- Central plate of a camera quadcopter: arms are clamped on top of it, electronics hang below. 100 a year.
- Datum: rotor centre, X forward, Y left.
- On top: four 7 mm arms, M3 screws at (±25.8, ±39.7) and (±34.3, ±32.6); 6 mm spacers with M3 screws at (±15.25, ±15.25), (±35, ±22) and (-60, ±14); two aerial holders, M3 at (0, ±26), 16 mm wide where they reach down past the plate's edge from y = ±31.3; a mast, its foot 14 x 41 mm round (-89, 0).
- Below: M3 standoffs at (±35, ±22) and (±89, ±15.5). The M3 screws at (±15.25, ±15.25), (-60, ±14) and (0, ±26) must find a thread in this plate.
- Also below: an 8 W video transmitter, 33 mm square, M2 on a 25.5 mm square round (59, 0); M2 posts at (-52, -13) and (-68, 13); a speed controller at the centre that needs air; a 12.5 mm capacitor, held by a cable tie through the plate at (-37, ±7.15).
- A 24 mm wide camera hood rises through it forward of x = 83.
- Cables pass at (-89, 0), (-31, -14.5) and (-77.5, -12).
- Each arm lifts 20 N, 169 mm out.

The plate has to clamp, locate and cool, so I rout it from 2 mm 7075-T6 and leave it whole over the transmitter, apart from four M2 holes. The metal then leads the 8 W out toward the arms.

Each spacer stands in a seat 6.1 mm wide and 0.5 deep. The seats place all ten while the plate above is laid on.

Two millimetres hold only four turns of M3 thread, and the 1.5 mm under a spacer's seat only three. Where screws need a thread, at the board stack, the aerial holders and (-60, ±14), 4.2 mm holes take press nuts of hardened stainless steel: common steel ones take sheet up to about 80 HRB, and 7075-T6 has about 87. Arm and standoff screws pass through plain 3.2 mm holes, and so does the capacitor's tie.

Lobes reach out under the arm screws, and the rest stays narrow. The front is a fork with a 24.6 mm gap for the hood. A 30 x 18 mm window lets air reach the speed controller. The cables get two 8 mm holes and a 7 x 12 mm slot.

CAD program (FreeCAD, mm):

```python
"""Middle plate. It is whole over the video transmitter, whose heat it leads toward the arms."""

import math
import FreeCAD as App
import Part
from FreeCAD import Vector

MOTOR_X, MOTOR_Y = 108, 130
ARM_ANGLE = math.degrees(math.atan2(MOTOR_Y, MOTOR_X))
CORNERS = {"front left": (1, 1), "front right": (1, -1), "rear left": (-1, 1), "rear right": (-1, -1)}
THIN_T = 2
M3_CLEAR = 3.2
M2_CLEAR = 2.2
CLINCH_HOLE = 4.2  # for M3 press nuts of hardened stainless steel: 7075-T6 is too hard for common ones
STACK = 30.5  # board stack, 30.5 mm square
MID_POST, END_POST, POST_D = (35, 22), (89, 15.5), 6
HOLDER_BOLT_Y, SPACER_SEAT = 26, (POST_D + 0.1, 0.5)
REAR_DAMPER = (-60, 14)
WAIST_Y = 31
VTX_X = 59
VTX_PITCH = 25.5
REGULATOR_X = -60
REGULATOR_HOLES = [(8, 13), (-8, -13)]
RECEIVER_WAY, CAMERA_WAY, WAY_D, DUCT = (-31, -14.5), (-77.5, -12), 8, (7, 12, 3)  # cable ways
ARM_BOLT = (47, 5.5)
CAN_D = 12.5
CAN_TIE_X = -37
PRINT_GAP = 0.3
HOOD_W = 24


def four(x, y):
    return [(a * x, b * y) for a, b in CORNERS.values()]


def pair(x, y):
    return [(x, y), (x, -y)]


STACK_HOLES = four(STACK / 2, STACK / 2)
POSTS = four(*MID_POST) + four(*END_POST)
ARM_TURN = App.Rotation(Vector(0, 0, 1), ARM_ANGLE)
ARM_BOLTS = [p for x, y in pair(*ARM_BOLT) for p in four(*tuple(ARM_TURN.multVec(Vector(x, y, 0)))[:2])]
HOLDER_BOLTS = pair(0, HOLDER_BOLT_Y)
CLINCHES = STACK_HOLES + HOLDER_BOLTS + pair(*REAR_DAMPER)
SPACERS = STACK_HOLES + four(*MID_POST) + pair(*REAR_DAMPER)
VTX_HOLES = [(VTX_X + x, y) for x, y in four(VTX_PITCH / 2, VTX_PITCH / 2)]
REGULATOR_POSTS = [(REGULATOR_X + x, -y) for x, y in REGULATOR_HOLES]


def outline(corners):
    """A face through corners (x, y, radius)."""
    points, arcs = [Vector(x, y, 0) for x, y, _ in corners], []
    for before, corner, after, (_, _, radius) in zip(points[-1:] + points, points, points[1:] + points[:1], corners):
        back, ahead = (before - corner).normalize(), (after - corner).normalize()
        half = back.getAngle(ahead) / 2
        setback = radius / math.tan(half)
        middle = corner + (back + ahead).normalize() * (radius / math.sin(half) - radius)
        arcs.append((corner + back * setback, middle, corner + ahead * setback))
    edges = []
    for arc, following in zip(arcs, arcs[1:] + arcs[:1]):
        edges.append(Part.Arc(*arc).toShape())
        edges.append(Part.LineSegment(arc[2], following[0]).toShape())
    return Part.Face(Part.Wire(edges))


def both_sides(corners):
    """The corners of the left half, nose to tail, and their mirror images."""
    return corners + [(x, -y, r) for x, y, r in reversed(corners)]


def both_ends(corners):
    return corners + [(-x, y, r) for x, y, r in reversed(corners)]


def rounded_slot(length, width, radius):
    """A cutter through the plate, centred on the origin."""
    face = outline(both_sides(both_ends([(length / 2, width / 2, radius)])))
    return face.translated(Vector(0, 0, -1)).extrude(Vector(0, 0, THIN_T + 2))


def holes(places, diameter):
    """Cutters through the plate."""
    return [Part.makeCylinder(diameter / 2, THIN_T + 2, Vector(x, y, -1)) for x, y in places]


CLAMP_LOBE = [(43, 33, 8), (27, 46, 8), (11, 42, 5), (10, WAIST_Y, 2)]
STACK_VENT = (30, 18, 6)  # over the speed controller

fork = [(79, HOOD_W / 2 + PRINT_GAP, 2), (94, HOOD_W / 2 + PRINT_GAP, 2), (94, 20, 4)]
profile = outline(both_sides(fork + both_ends([(45, 22.5, 4), *CLAMP_LOBE]) + [(-96, 20.5, 5)]))
plate = profile.extrude(Vector(0, 0, THIN_T))
plate = plate.cut(holes([RECEIVER_WAY, CAMERA_WAY], WAY_D))
plate = plate.cut(rounded_slot(*DUCT).translated(Vector(-END_POST[0], 0, 0)))
plate = plate.cut(rounded_slot(*STACK_VENT))

seat_d, seat_depth = SPACER_SEAT
plate = plate.cut([Part.makeCylinder(seat_d / 2, seat_depth + 1, Vector(x, y, THIN_T - seat_depth)) for x, y in SPACERS])
plate = plate.cut(holes(POSTS + ARM_BOLTS + pair(CAN_TIE_X, CAN_D / 2 + 0.9), M3_CLEAR))
plate = plate.cut(holes(CLINCHES, CLINCH_HOLE))
plate = plate.cut(holes(VTX_HOLES + REGULATOR_POSTS, M2_CLEAR))

result = plate
Part.show(result)
```
